- Holds the hydraulic motor that drives one track of a ride-on tiller, and passes its torque and pull to the frame.
- Datum: motor axis on the plate's inboard face; x to the rear, z up.
- Motor, on the inboard face: pilot 82.55 mm, 6 high; four M12 threads on a 106.4 mm circle, at 45°. The sprocket runs 62 mm outboard of that face.
- Frame leg: 60 × 40 box from x −210 to −150, leaning inward 46.8° from vertical. Its centre passes 52 mm below the axis, 6 mm outboard of the datum face.
- A 12 mm stay meets the inboard face at x −100 to −88, z −60 to 35.
- The track's inner face wraps the rear at a radius of 90 mm; its guide horns begin 17 mm outboard of the datum face.
- Load: 900 N m, and the belt's pull of 9 kN at the sprocket: straight forward when backing, 59° below that when driving ahead.
- Wet mud. 400 a year.

The plate has to join a round motor flange to a leaning leg inside a moving track. I cut it from 12 mm S355 by laser and bore the pilot hole to 82.6 mm, since it sets the sprocket's line. The four bolt holes are 13.5 mm.

The rear end is rounded and stays within 79 mm of the axis, so the belt passes at least 11 mm clear.

At the front, a straight root 66 mm high butts against the leg's back. Driving ahead, the belt's pull passes 202 mm from the root's middle and turns the plate there with 1.8 kN m. On that root alone, this would be a couple of about 27 kN. So a jaw runs 60 mm forward over the leg and gives a second weld along its top. The lean opens a groove there for the weld. The jaw tapers to 10 mm at its tip.

The 9 kN acts 56 mm outboard of the plate's middle, which bends it with 0.5 kN m; the stay backs it there.

CAD program (build123d, mm):

```python
"""Motor plate. Its root is welded to the rear leg's back, and its jaw along the leg's top, where the lean opens a groove.
Origin: on the motor's axis, in the middle of the plate's thickness, 6 mm outboard of its inboard face."""

import math
from build123d import *

RIGHT = (0, 1, 0)
CUT = Mode.SUBTRACT
CLEAR = {3: 3.4, 4: 4.5, 6: 6.6, 8: 9, 10: 11, 12: 13.5, 16: 17.5, 20: 22}  # clearance holes, ISO 273 medium
PLATE = 12  # all heavy lugs and brackets
DECK_Z = 536
DECK_T = 4
RAIL = (40, 60, 3)
SILL = (60, 80, 4)
LEG = (60, 40, 4)
RAIL_Z = DECK_Z - DECK_T - RAIL[1] / 2
SILL_Y = 190
SILL_Z = RAIL_Z - RAIL[1] / 2 - SILL[1] / 2
SILL_BOTTOM = SILL_Z - SILL[1] / 2
LEG_X = (-990, -370, -80)
TRACK_Y = 400
BELT_T = 20
LUG_H = 45
WHEEL_D = 140
WHEEL_Z = LUG_H + BELT_T + WHEEL_D / 2
SPROCKET_AT = (100, 300)
BEAM_ABOVE = 60
BEAM_TOP = WHEEL_Z + BEAM_ABOVE
FIT_UP = 0.4  # play of the jaw on the leg before welding
MOTOR_PLATE_Y = TRACK_Y - 62  # its inner face, on which the motor sits
MOTOR_PLATE_JAW = 10  # its height at the tip, over the rear leg
MOTOR_PILOT = 82.55
MOTOR_PCD = 106.4


def polar(r, angle):
    return r * math.cos(math.radians(angle)), r * math.sin(math.radians(angle))


def ring(pcd, count, start=0):
    return [polar(pcd / 2, start + 360 * k / count) for k in range(count)]


def outline(corners, plane=Plane.XY):
    """A face through corners (u, v), or (u, v, radius) where they are rounded."""
    if sum(a[0] * b[1] - a[1] * b[0] for a, b in zip(corners, [*corners[1:], corners[0]])) < 0:
        corners = corners[::-1]
    points, arcs = [Vector(*c[:2]) for c in corners], []
    for k, corner in enumerate(corners):
        here, radius = points[k], corner[2] if len(corner) > 2 else 0
        back, on = (points[k - 1] - here).normalized(), (points[(k + 1) % len(points)] - here).normalized()
        half = math.radians(back.get_angle(on)) / 2
        reach = radius / math.tan(half)
        arcs.append((here + back * reach, here + (back + on).normalized() * (radius / math.sin(half) - radius), here + on * reach) if radius else (here,))
    edges = []
    for arc, following in zip(arcs, [*arcs[1:], arcs[0]]):
        if len(arc) > 1:
            edges.append(Edge.make_three_point_arc(*arc))
        if (following[0] - arc[-1]).length > 1e-6:
            edges.append(Edge.make_line(arc[-1], following[0]))
    return plane.location * Face(Wire(edges))


def holes(points, way, d, depth):
    add([Solid.make_cylinder(d / 2, depth, Plane(p, z_dir=way)) for p in points], mode=CUT)


def cross_holes(points, d):
    """Holes (x, z) right through along y."""
    holes([(x, -1000, z) for x, z in points], RIGHT, d, 2000)


def flat(corners, t):
    """Adds a plate in the x-z plane, centred on y = 0."""
    extrude(outline(corners, Plane.XZ), t / 2, both=True)


LEG_LEAN = math.degrees(math.atan2(TRACK_Y - SILL_Y, SILL_BOTTOM - BEAM_TOP))
MOTOR_BOLTS = ring(MOTOR_PCD, 4, 45)


def on_leg(y):
    """The height of a leg's middle at y."""
    return BEAM_TOP + (TRACK_Y - y) / math.tan(math.radians(LEG_LEAN))


root, middle_z = LEG_X[2] + LEG[0] / 2 - SPROCKET_AT[0], on_leg(MOTOR_PLATE_Y + PLATE / 2) - SPROCKET_AT[1]
half = (LEG[1] / math.sin(math.radians(LEG_LEAN)) + PLATE / math.tan(math.radians(LEG_LEAN)) + FIT_UP) / 2
tip, low, high = root - LEG[0], middle_z - half, middle_z + half
with BuildPart() as plate:
    flat([(root, low), (-95, middle_z - 26, 30), (70, middle_z - 26, 68), (70, 66, 66), (-110, 66, 30), (tip, high + MOTOR_PLATE_JAW, 5), (tip, high), (root, high)], PLATE)
    cross_holes([(0, 0)], MOTOR_PILOT + 0.05)
    cross_holes(MOTOR_BOLTS, CLEAR[12])

result = plate.part
```
